A gearmotor bolts to the inside of a 3 mm side wall and must slide 6 mm along it to tension a chain. The wall therefore has slots: one 22 × 16 mm for the shaft and four 11.5 × 5.5 mm for the screws. The motor's face has a round boss, 32 mm across and 2.5 mm high, which can't enter the shaft slot. We need a part between motor and wall that solves this and keeps dirt out of the slots.

From the shaft's axis: four M5 threads on a 42 mm circle, at 45° to the sliding direction; motor body 54 mm across; the tub's floor 29 mm below. Screws come from outside the wall.

The chain pulls with up to 273 N. Two motors a robot, 50 parts a year.

Without something round its boss, the motor would rest on that boss and rock. A flat washer-like plate takes it up: 3 mm thick, so the 2.5 mm boss sits below its far face and the motor's full face clamps against the wall.

The 32.3 mm hole fits the boss with 0.15 mm all round. Four 5.5 mm holes on the 42 mm circle let the motor's own M5 screws pass, so the plate needs no fastening and slides with the motor.

The outside is 56 mm. That covers the wall's slots with the motor in mid travel; at the very end of travel a sliver of about 0.3 mm opens at two of them. A larger disc is hardly possible, with the floor 29 mm from the axis and this edge at 28.

It is a flat profile with holes, so laser cutting from 5052 sheet makes it in one step, with no bends. Tumbling removes the burrs that would spoil the clamped faces.

The part in build123d (millimetres):

```python
"""Motor plate. Takes the motor's pilot and covers the wall's slots"""

from build123d import *

SHEET = 3
CLEAR = {2.5: 2.9, 3: 3.4, 4: 4.5, 5: 5.5, 6: 6.6, 8: 9, 12: 12.5}  # clearance holes
CAN_D = 54
MOTOR_BOSS = 32
MOTOR_PCD = 42


def around(radius, count, start=0):
    return [tuple(Vector(radius, 0).rotate(Axis.Z, start + 360 * k / count))[:2] for k in range(count)]


MOTOR_SCREWS = around(MOTOR_PCD / 2, 4, 45)

with BuildPart() as plate:
    with BuildSketch():
        Circle(CAN_D / 2 + 1)
        Circle(MOTOR_BOSS / 2 + 0.15, mode=Mode.SUBTRACT)
        with Locations(MOTOR_SCREWS):
            Circle(CLEAR[5] / 2, mode=Mode.SUBTRACT)
    extrude(amount=SHEET)

result = plate.part
```
